Inside a resin-cast transformer, this piece carries two ring coils, up to 6 kg together, until the resin sets, and bonds them to four earthed brass posts. With x from the centreline and y back from the front posts, the 20 mm posts stand at x = ±55, y = 0 and 95 mm, each with a ledge to rest on; coil supports 44 mm wide and 36 mm long sit at y = 34 and 102 mm, each with two 6 mm pegs 28 mm apart across; and earth wires come down to be soldered at x = −40, y = 34 and 38, and at x = +40, y = 98 and 102. Resin must flow round it and cover it well inside the side faces of the feet at x = ±74 mm; 6,000 a year.

A flat plate does every job here, so it is laser cut from 2 mm DC01 steel, which also takes solder.

- A spine 56 mm wide runs under both supports, with 6.3 mm holes for their pegs.
- Two arms 28 mm wide reach the posts. Their 20.2 mm openings leave a solder gap and are open outward, as forks that end at x = ±61 mm. That leaves 13 mm of resin to the side of the foot; a closed eye of the arm's width would leave 5 mm.
- A tag 14 mm wide reaches x = −45 mm to take the two front earth wires. The other two land on the right rear arm, so they need no tag.
- Two 36 × 20 mm windows, at the front and between the supports, let resin pass through and key the plate.
- Inner corners have a 4 mm radius.

The model, in CadQuery:

```python
"""Bracket. Here y = 0 lies 74 mm behind the front posts, and z = 0 is the underside, which rests on the posts' ledges."""

import cadquery as cq

LENGTH = 266
OVERHANG = 24
FOOT_L = 70
STRIP_Y = OVERHANG - LENGTH / 2
COIL_Y = (-40, 28)
EARTH_PITCH = 4
MOUNT_X = 55
MOUNT_PITCH = 95
MOUNT_D = 20
BRACKET_T, BRACKET_W, BRACKET_ARM, BRACKET_R, SOLDER_GAP = 2, 56, 28, 4, 0.2
FORK_PAST, FORK_R, WINDOW, TAG = 6, 1, (36, 20), (45, 14)
SADDLE_L = 36
PEG_D, PEG_PITCH, PEG_PLAY = 6, 28, 0.3
FOOT_Y = [STRIP_Y + FOOT_L / 2 + i * MOUNT_PITCH for i in range(2)]
MOUNTS = [(s * MOUNT_X, y) for y in FOOT_Y for s in (-1, 1)]
PEGS = [(s * PEG_PITCH / 2, y) for y in COIL_Y for s in (-1, 1)]

spine = cq.Workplane("XY", origin=(0, FOOT_Y[0], 0)).box(
    BRACKET_W, COIL_Y[1] + SADDLE_L / 2 - FOOT_Y[0], BRACKET_T, centered=(True, False, False)
)
tag = cq.Workplane("XY", origin=(-TAG[0], COIL_Y[0] + EARTH_PITCH / 2, 0)).box(
    *TAG, BRACKET_T, centered=(False, True, False)
)
envelope = cq.Workplane("XY").box(
    2 * (MOUNT_X + FORK_PAST), LENGTH, BRACKET_T, centered=(True, True, False)
)

result = (
    cq.Workplane("XY")
    .pushPoints([(0, y) for y in FOOT_Y])
    .slot2D(2 * MOUNT_X + BRACKET_ARM, BRACKET_ARM)
    .extrude(BRACKET_T)
    .union(spine)
    .union(tag)
    .pushPoints([(0, FOOT_Y[0] + BRACKET_R), (0, sum(COIL_Y) / 2)])
    .rect(*WINDOW)
    .cutBlind(BRACKET_T)
    .edges("|Z")
    .filter(lambda e: abs(e.Center().x) < MOUNT_X - 1)
    .fillet(BRACKET_R)
    .pushPoints(MOUNTS)
    .circle((MOUNT_D + SOLDER_GAP) / 2)
    .cutBlind(BRACKET_T)
    .intersect(envelope, clean=True)
    .edges("|Z")
    .filter(lambda e: abs(e.Center().x) > MOUNT_X + 1)
    .fillet(FORK_R)
    .pushPoints(PEGS)
    .circle((PEG_D + PEG_PLAY) / 2)
    .cutBlind(BRACKET_T)
)
```
